Two indicator lamps sit on a circuit board behind the front wall of an outdoor robot, and each needs a clear piece that brings its light to the outside and closes the hole. The hole is 3.0 mm across and straight, through a wall 2.1 mm thick there. Its outer end opens in a recess, 0.7 mm below the surrounding face, and nothing may stand out beyond that face. The board is 4.0 mm behind the wall's inner side; leave 2 mm in front of it for the lamp. A rubber button's collar comes within 3.1 mm of the hole's axis on the inside. Rain and jets reach the outside, at -10 to 60 °C. The yearly need is 20,000.

Polycarbonate is clear and tough, and at this number a small moulding is the cheap way to make it.

The shank is 2.9 mm across, which leaves 0.05 mm all round in the hole for glue. The glue both holds the piece and seals the wall. A flange 3.7 mm across and 1.5 mm thick stops against the wall's inner side, so the pipe goes in from behind to a definite depth. The flange clears the button's collar by over 1 mm.

The shank stands 0.7 mm out of the recess, flush with the face around it. Over that length it tapers to 1.8 mm, so the edge isn't sharp.

Behind the flange 2.5 mm remain to the board, more than the lamp needs. Mould parting and gate lie at the flange, away from the visible end.

The part in FreeCAD (millimetres):

```python
"""Light pipe."""

import math
import FreeCAD as App
import Part
from FreeCAD import Vector

DRAFT = 1
LEAN = math.tan(math.radians(DRAFT))
FRONT = -36
UNDER = 22
BACK = 19
FOOT_WALL, ROOM_DRAFT = 3.2, 0.6  # the front wall thickens toward its foot
MIDDLE = (FRONT + BACK) / 2
LEDGE = 25.8
PANEL_Z = 61
PANEL_DEEP = 0.8
PANEL_Y = FRONT + (PANEL_Z - UNDER) * LEAN + PANEL_DEEP
PIPE_D = 3
PIPE_Z = 66.5


def wall_y(y, z, base=UNDER, draft=DRAFT):
    """Where a drafted wall of the housing, at y at its base, stands at height z."""
    return y + math.copysign((z - base) * math.tan(math.radians(draft)), MIDDLE - y)


def front_inside(z):
    return wall_y(FRONT + FOOT_WALL, z, LEDGE, ROOM_DRAFT)


tip = front_inside(PIPE_Z) - PANEL_Y + 0.7
flange = Part.makeCone(1.8, 1.85, 1.5, Vector(0, 0, -1.5))
shaft = Part.makeCylinder(PIPE_D / 2 - 0.05, tip - 0.7)
nose = Part.makeCone(PIPE_D / 2 - 0.05, 0.9, 0.7, Vector(0, 0, tip - 0.7))
pipe = flange.multiFuse([shaft, nose]).removeSplitter()

result = pipe
Part.show(result)
```
